A servo measures its output angle with a potentiometer, whose shaft has to turn with the output gear. This part joins the two.

- Pocket in the steel gear: 4.6 x 3.4 mm, corners R0.4, 2.05 deep, open downward. The part goes in first and must stay in.
- Potentiometer shaft: 3 mm, flatted to a 1.6 mm blade. It enters from below after assembly, stops 0.25 mm short of the pocket's ceiling, and its flats are 2.05 mm long.
- No rotational play between gear and blade, for life.
- The blade must slide in with less than 20 N and follow small end float, or the potentiometer is damaged.
- Torque is only the potentiometer's friction.
- 20,000 a year.

No play and a low sliding force together call for a spring, and acetal can be both spring and body. It is slippery, resilient and moulds accurately at this size.

The part is 4.5 x 3.5 x 2 mm. Across the pocket it is 0.1 mm tight, but only on four corner ribs. Along the pocket it is 0.1 mm free.

Between the ribs, two cheeks 0.65 mm thick have 0.15 mm of air behind them. Their pads are moulded 1.54 mm apart, which for the 1.6 mm blade is 0.03 mm too tight on each side. The press fit adds to this: it squeezes the ends by 0.05 mm a side, and the cheeks, rooted there at 1.225 of the 1.75 mm from the middle, come in by up to 0.035 mm each. So the blade bends each by up to 0.065 mm. As a beam held at both ends over 3.2 mm, a cheek pushes with 192 x 2,700 x 0.046 / 3.2³ x 0.065, about 47 N. With friction of 0.2 on both sides the blade slides at up to 19 N. That is under 20 N, but only just: measure it on the first mouldings, pressed into the gear, and lower the pads if it is more.

The pads slope over their first 0.3 mm to admit the blade, and the top edge is chamfered to enter the pocket. A 0.3 mm step at each end sinks the gate mark clear of every contact.

The model, in build123d:

```python
"""Potentiometer coupler. Pressed into the output gear on four corner ribs. Two cheeks with air behind them spring on the potentiometer's blade."""

from build123d import *

UP = (Align.CENTER, Align.CENTER, Align.MIN)
LEAD_IN = 0.3  # height of the slope at the foot of the pads, where the blade enters
KEY_W = 3.4
KEY_L = 4.6
KEY_R = 0.4
BLADE_W, COUPLER_H, COUPLER_LEAD_IN, COUPLER_STEP = 1.6, 2, 0.2, 0.3  # the step at its ends sinks the gate's mark
COUPLER_PRESS, COUPLER_PLAY = 0.1, 0.1  # tight across the pocket and free along it
CHEEK_L, CHEEK_AIR, CHEEK_AIR_L, CHEEK_PAD_L, CHEEK_PAD_H, CHEEK_GRIP = 3.2, 0.15, 3.5, 1.4, 0.13, 0.03  # the coupler's two sprung cheeks

# The air runs on past the cheeks' roots and keeps them supple: the feedback has no lash, and the blade slides in and follows the end float.
with BuildPart() as coupler:
    with BuildSketch():
        RectangleRounded(KEY_L - COUPLER_PLAY, KEY_W + COUPLER_PRESS, KEY_R)
    extrude(amount=COUPLER_H)
    chamfer(coupler.edges().group_by(Axis.Z)[-1], COUPLER_LEAD_IN)
    with BuildSketch():
        with GridLocations(0, 2 * (KEY_W - CHEEK_AIR), 1, 2):
            Rectangle(CHEEK_AIR_L, KEY_W)
        Rectangle(CHEEK_L, BLADE_W + 2 * (CHEEK_PAD_H - CHEEK_GRIP))
    extrude(amount=COUPLER_H, mode=Mode.SUBTRACT)
    with GridLocations(CHEEK_L + KEY_L, 0, 2, 1):
        Box(KEY_L, KEY_L, COUPLER_STEP, align=UP, mode=Mode.SUBTRACT)
    with BuildSketch(Plane.YZ):
        crest, foot = BLADE_W / 2 - CHEEK_GRIP, BLADE_W / 2 - CHEEK_GRIP + CHEEK_PAD_H
        Polygon((foot, 0), (foot, COUPLER_H), (crest, COUPLER_H), (crest, LEAD_IN), align=None)
        mirror(about=Plane.YZ)
    extrude(amount=CHEEK_PAD_L / 2, both=True)

result = coupler.part
```
